Inside a robot's wrist, a short shaft takes its turn from a bevel gear in an oil bath and gives it to a toothed belt outside. Distances run along the shaft from the crossing point of the bevel axes. The gear and its shims fill 21 to 42 mm; ball bearings of 12 mm bore lie at 42 to 50 and 70 to 78, with a rubber lip seal between them at 56 to 63; the pulley fills 78 to 100. Gear and pulley have 12 mm bores with 4 mm keyways. Peak torque is 6.5 N m, speed 4,300 rpm, and the belt pulls with up to 540 N at 90. The shaft may reach from 15 to 105. Yearly need: 450.

Everything on this shaft has the same 12 mm bore, so the shaft is one plain diameter, 85 mm long from 18 to 103. Gear, bearings and pulley go on from the ends and need no shoulder.

The belt pulls 16 mm outside the middle of the outer bearing. That bends the shaft with 540 × 16 = 8.6 N m, or 51 MPa at 12 mm diameter, which is modest.

The lip seal decides the material. It runs directly on the shaft, so the surface has to be hard and smooth: hardened shaft steel, turned to length and grooved.

Two slots, 18 long and 2.5 deep, take the keys under gear and pulley. Circlip grooves of 11.5 mm diameter hold their rings against the faces at 21 and 100. The inner clip holds the gear's shims against the first bearing, and the outer one keeps the pulley against the second.

The part in OpenSCAD (millimetres):

```openscad
// Cross shaft.

$fn = 96;
eps = 0.01;

LEAD_IN = 0.5;

// DIN 6885-1, for the 12 shafts
key_w = 4;
key_length = 18;
key_sunk = 2.5;

// DIN 471
clip_groove = 11.5;
clip_slot = 1.1;

BELT_FLOOR_Y = 78;
MITRE_FRONT = 21;
PULLEY_L = 22;

d = 12;
z0 = 18;
z1 = 103;
clips = [[MITRE_FRONT, -1], [BELT_FLOOR_Y + PULLEY_L, 1]];  // face, side
keys = [31.5, BELT_FLOOR_Y + 11];

// A cylinder with both edges broken.
module barrel(d, z0, z1, edge = LEAD_IN) {
    rotate_extrude()
        polygon([
            [0, z0],
            [d / 2 - edge, z0],
            [d / 2, z0 + edge],
            [d / 2, z1 - edge],
            [d / 2 - edge, z1],
            [0, z1]
        ]);
}

module groove(face, side) {
    translate([0, 0, min(face, face + side * clip_slot)])
        rotate_extrude()
            translate([clip_groove / 2, 0])
                square([(d - clip_groove) / 2 + 0.5, clip_slot]);
}

module key_seat(z) {
    translate([d / 2 - key_sunk, 0, z])
        rotate([0, 90, 0])
            hull()
                for (side = [-1, 1])
                    translate([side * (key_length - key_w) / 2, 0, 0])
                        cylinder(d = key_w, h = key_sunk + eps);
}

difference() {
    barrel(d, z0, z1);
    for (c = clips) groove(c[0], c[1]);
    for (z = keys) key_seat(z);
}
```
